- An M8 rod clamps a ceramic resistor tube between two sheet frames. At each end something must centre frame and ceramic on the rod and spread the nut's load. One part should serve both ends: 16 per product, 2400 a year.
- Order inward from the nut, front end: this part, 2 mm frame with an 11.5 mm hole, 1 mm washer with the same hole, end insulator with a 12 mm bore.
- Rear end: the same, but with a stack of disc springs between this part and the frame. The springs are 22.5 mm outside and 11.2 mm inside, 11.6 mm long when free and 8.2 mm when set. They need guiding from within.
- Nut: 13 mm across flats.
- Load: 640 N when cold.
- Motion: the hot rod grows 1.7 mm more than the ceramic, and the rear part slides through the frame with it, for years, in damp outdoor air.

The part is a flanged sleeve, turned, drilled and parted from bar in one chucking. It has to keep sliding in damp air, where rust could seize it, so it is stainless; grade 303 cuts freely.

The shank is 11 mm in diameter. It guides the springs' 11.2 mm bore closely and passes through the frame with 0.25 mm all round. The 8.5 mm bore clears the M8 rod and is a stock drill size.

The rear end sets the 20 mm length. With the springs set, 20 - 8.2 - 2 - 1 = 8.8 mm of shank still centres the insulator. Even with the springs free, 5.4 mm remains, so the stack stays in line while the nut is run on. A 0.5 mm chamfer leads the shank in.

The flange is 24 mm across and covers the springs fully. At 2 mm thick, with the end spring bearing on its rim, it bends at 640 x (22.5 - 13) / 2 / (π x 13 x 2² / 6) = 112 MPa.

CAD program (build123d, mm):

```python
"""Rod bush. Centres frame and end insulator on the rod; at the rear it slides with the nut, and guides the disc springs."""

from build123d import *

BUSH_D = 11
BUSH_L = 20
BUSH_BORE = 8.5
BUSH_FLANGE = 24
BUSH_T = 2
CHAMFER = 0.5
BASE = (Align.CENTER, Align.CENTER, Align.MIN)
HANG = (Align.CENTER, Align.CENTER, Align.MAX)

with BuildPart() as bush:
    Cylinder(BUSH_FLANGE / 2, BUSH_T, align=BASE)
    Cylinder(BUSH_D / 2, BUSH_L, align=HANG)
    chamfer(bush.edges().sort_by(Axis.Z)[0], CHAMFER)
    Hole(BUSH_BORE / 2)

result = bush.part
```
